- Job: a level cross rail between two legs of a spraying drone. It carries the rear of the liquid tank and the floor of the battery bay.
- Datum: the rail's middle; x along it, y to the rear, z up, mm.
- Each end enters a socket of 18.4 bore, from its mouth at x = ±182.5 to its shoulder at ±208.5, and is glued there with epoxy. An M4 screw crosses it at ±192.5, on a line that rises 23° toward the rear.
- Tank saddles, 18.25 bore and 16 wide, slide on to x = ±110; a vertical M5 bolt passes through each.
- The bay's floor lies on top, held by vertical M4 screws at x = ±60.
- At a hard touchdown each saddle presses down with 400 N and each bay screw with 130 N.
- Wet with farm chemicals and hosed daily.
- 200 a year.

The sockets and saddles call for a round 18 mm bar or tube, 417 mm long between the shoulders. I saw it from tube with a 1.5 mm wall and drill it in a jig; nothing needs machining on the outside.

The worst section is at the bay screws, where the holes go through top and bottom. Taking the rail as simply held at its end screws, the moment is 530 N x 132.5 mm - 400 N x 50 mm = 50 N m. The drilled tube has about 203 mm³ there, so it sees 247 MPa. That is at the yield of 6061, so I take 7075-T6, which has about twice the strength.

The saddle holes are 5.1 mm and all others 4.1, close on their screws. The two end holes are turned 23° from level to meet the sockets' screws. Black anodising, done after drilling, protects the outside from most sprays. It hardly reaches the middle of so long a bore, and bare 7075 pits there if liquid gets in. The epoxy closes the ends; the saddle and bay screws must be set in sealant where they pass the wall, above and below.

The part in CadQuery (millimetres):

```python
"""Rear rail. Its end at the brief's x = +208.5 lies on z = 0 here; z runs along the rail, y is up and x to the front."""

import math
import cadquery as cq

FOOT_XY, SKID_Z, LEG_TILT = 350, 18, 31
RAIL_D, RAIL_WALL, RAIL_Z, RAIL_GAP = 18, 1.5, 304, 20
TILT = math.radians(LEG_TILT)
FOOT_R = FOOT_XY * math.sqrt(2)
RAIL_T = (RAIL_Z - SKID_Z) / math.cos(TILT)  # along a leg
RAIL_XY = (FOOT_R - RAIL_T * math.sin(TILT)) / math.sqrt(2)
RAIL_SCREW_T = 36
SADDLE_X = 110
WING_X = 60


def heading(angle):
    return cq.Vector(math.cos(math.radians(angle)), math.sin(math.radians(angle)), 0)


def cross_holes(x, way, d=4.1):
    """A pair of holes right through the rail, x to each side of its middle."""
    plane = cq.Plane(origin=(0, 0, RAIL_L / 2), xDir=(0, 0, 1), normal=way)
    return cq.Workplane(plane).pushPoints([(-x, 0), (x, 0)]).circle(d / 2).extrude(RAIL_D, both=True)


TEE_ROLL = math.degrees(math.atan(math.tan(TILT) / math.sqrt(2)))  # slope of the end screws from level
RAIL_L = 2 * (RAIL_XY - RAIL_GAP)

result = (
    cq.Workplane("XY")
    .circle(RAIL_D / 2)
    .circle(RAIL_D / 2 - RAIL_WALL)
    .extrude(RAIL_L)
    .cut(cross_holes(RAIL_XY - RAIL_SCREW_T, heading(-TEE_ROLL)))
    .cut(cross_holes(SADDLE_X, (0, 1, 0), 5.1))
    .cut(cross_holes(WING_X, (0, 1, 0)))
)
```
